A toy robot's head rises 39 mm out of its chest. The helmet exists; we need the face that closes its front.

Positions are from the robot's centre plane (x) and floor (z), with y rearward.

- The helmet's front rim lies near y = -0.3 from z = 276 up, with the head about 25 wide.
- Its brow overhangs the face. The underside slopes from y = -0.5, z = 301.8 down toward y = -20, z = 291.
- A slot 2.8 wide runs up through the brow on the centre plane.
- The plate that carries the head reaches under the chin. Its top is at z = 273.3 and its front edge at y = -2.5.
- Two flat eyes, 7.6 wide, 5.9 high and 1 thick, are cemented on.
- The head passes an opening whose front edge is at y = -13.8 and whose sides are at x = ±16.7.
- It should look stern and mechanical from across a room.
- 200,000 a year, bright against a dark helmet.

Flat facets read as a machine from a distance, and they give the eyes flat seats. So the face is built from facets, with one plane on each side for an eye, swept back from y = -8.5 near the nose to -4 at the temple.

It is a single ABS moulding drawn forward, hollow behind and painted silver. All facets face forward or run with the draw, so it needs no slides. The hollow follows the facets into the brow, the ridge below the eyes and the corners of the chin, and leaves a wall of about 2 mm there, beside 1.6 at the mouth (z = 281). A hollow that ran straight from chin to forehead would leave 4.5 mm through the middle of the brow, 4 through the ridge and 3.5 at the corners of the chin, and these would sink and show in the paint.

The rear edge follows the helmet's rim and the underside of its brow with 0.05 mm for cement. The jaw flares toward the rear, to x = 10.6 at z = 276, where the rim begins at 10.0, and laps the rim by 0.5 mm or more. Without the flare it would end at 8.6 there and leave a slit of 1.4 mm on each side. The hollow flares with it, so that the edge at z = 276 is 2.6 mm thick; otherwise it would be 4.4 and sink too. A crest 2.6 wide grows from the forehead up through the slot in the brow to about z = 311, and keys the face sideways while the cement sets.

The furthest point forward is the brow line at y = -12.3, which leaves more than 1 mm to the opening as the head rises.

The chin's underside clears the plate that carries the head by 0.36 mm. A chin 0.3 lower would clear it by only 0.06, which is less than mouldings vary, and could hold the helmet off its seat.

The part in FreeCAD (millimetres):

```python
"""Face."""

import math
import FreeCAD as App
import Part
from FreeCAD import Vector

WALL = 1.5
GAP = 0.05  # cement line


def lean(depth, angle):
    return abs(depth) * math.tan(math.radians(angle))


def whole(half):
    """A symmetric outline from its +x half."""
    return [*half, *((-p[0], *p[1:]) for p in reversed(half) if p[0])]


def polygon(points):
    return Part.Face(Part.makePolygon(points + points[:1]))


def facets(rings):
    """A solid of flat facets through rings of points; each ring is given from the middle out to +x."""
    rings = [[Vector(*p) for p in whole(ring)] for ring in rings]
    faces = []
    for low, high in zip(rings, rings[1:]):
        for k in range(len(low)):
            a, b, c, d = low[k - 1], low[k], high[k], high[k - 1]
            flat = abs((b - a).cross(c - a).normalize().dot(d - a)) < 1e-7
            if flat:
                faces += [[a, b, c, d]]
            elif a.x + b.x > 0:
                faces += [[a, b, c], [a, c, d]]
            else:
                faces += [[a, b, d], [b, c, d]]
    for ring in (rings[0], rings[-1]):
        middle = sum(ring, Vector()) / len(ring)
        faces += [[ring[k - 1], ring[k], middle] for k in range(len(ring))]
    return Part.Solid(Part.Shell([polygon(f) for f in faces]))


def helmet_front(inset):
    """All that lies behind the face and over its brow."""
    outline = [(-0.1, 270), (-0.5, 301.8), (-20, 291), (-20, 318), (40, 318), (40, 270)]
    points = [Vector(-20, y, z) for y, z in outline]
    # Outward normal of the side that leaves each point
    normals = [Vector(1, 0, 0).cross(b - a).normalize() for a, b in zip(points, points[1:] + points[:1])]
    moved = []
    for k, p in enumerate(points):
        m, n = normals[k - 1], normals[k]
        moved.append(p - (m + n) * (inset / (1 + m.dot(n))))
    return polygon(moved).extrude(Vector(40, 0, 0))


EYE_FACET = ((2, -8.5), (9.5, -4))


def face_form(inset):
    (x0, y0), (x1, y1) = EYE_FACET
    # The jaw flares toward the rear to lap the helmet's rim
    rings = [[(0, -5.5, 273.9), (3, -5, 273.9), (6, -2.5, 273.8), (10.4, 1, 273.6)], [(0, -8, 274.6), (3.5, -7.3, 274.6), (7.5, -3.5, 276), (11.8, 1, 276)],
             [(0, -9.2, 280), (3.6, -8.6, 280), (8.6, -4, 281), (11.6, 1, 281)], [(0, -8.4, 281), (3.6, -7.9, 281), (8.8, -4, 282), (11.6, 1, 282)],
             [(0, -11, 283.5), (3, -9.3, 284.5), (9.5, -4.5, 286), (11.2, 1, 286)], [(0, -9.3, 288.5), (x0, y0, 288.8), (x1, y1, 291), (11.5, 1, 292)],
             [(0, -9.3, 290.5), (x0, y0, 291.5), (x1, y1, 296), (11.5, 1, 296.5)], [(0, -12.3, 290.9), (2.5, -11.2, 292.3), (10.2, -5.5, 296.8), (12, 1, 297.8)],
             [(0, -12, 294.5), (2.5, -10.9, 295.7), (10, -5, 300.4), (11.5, 1, 301.5)], [(0, -11, 298), (2.2, -10, 299), (9.2, -4.6, 303), (10.8, 1, 304)]]
    if inset:  # the hollow reaches into the chin's corners, the ridge and the brow
        rings = [[(0, -6.5, 276.1), (2.7, -5.9, 276.1), (6.1, -2.1, 276.1), (10.2, 2, 275.9)], [(0, -6.8, 281.7), (3, -6.4, 281.7), (7.5, -2.9, 282.7), (10.1, 2, 282.7)],
                 [(0, -8.8, 284.2), (2.3, -7.4, 284.9), (7.9, -3.1, 286.2), (9.5, 2, 286.2)], [(0, -7.5, 288.2), (1.2, -7, 288.5), (7.9, -2.9, 290.6), (9.8, 2, 291.6)],
                 [(0, -7.5, 292.3), (1.2, -7, 292.8), (7.9, -2.9, 296.8), (9.9, 2, 297.2)], [(0, -10, 292.7), (1.5, -9.3, 293.4), (7.4, -4.7, 296.7), (10.3, 2, 298.2)],
                 [(0, -10, 294.4), (1.5, -9.3, 294.9), (7.4, -4.7, 297.6), (9.9, 2, 301.2)]]
    return facets(rings)


part = face_form(0)
part = part.cut((face_form(WALL), helmet_front(-GAP)))

# crest
outline = [(-11.6, 294), (-10.4, 302), (-6, 309), (-0.2, 311.3), (-0.2, 301), (-8, 296.5)]
crest = polygon([Vector(-3, y, z) for y, z in outline]).extrude(Vector(6, 0, 0))
for y, z, r in ((-10.4, 302, 12), (-6, 309, 8)):
    crest = crest.makeFillet(r, [e for e in crest.Edges if e.CenterOfMass.distanceToPoint(Vector(0, y, z)) < 1e-3])
tip = 1.3 - lean(13, 1)
taper = polygon([Vector(-1.3, 0, 290), Vector(1.3, 0, 290), Vector(tip, -13, 290), Vector(-tip, -13, 290)]).extrude(Vector(0, 0, 25))
part = part.fuse(crest.common(taper))

result = part
Part.show(result)
```
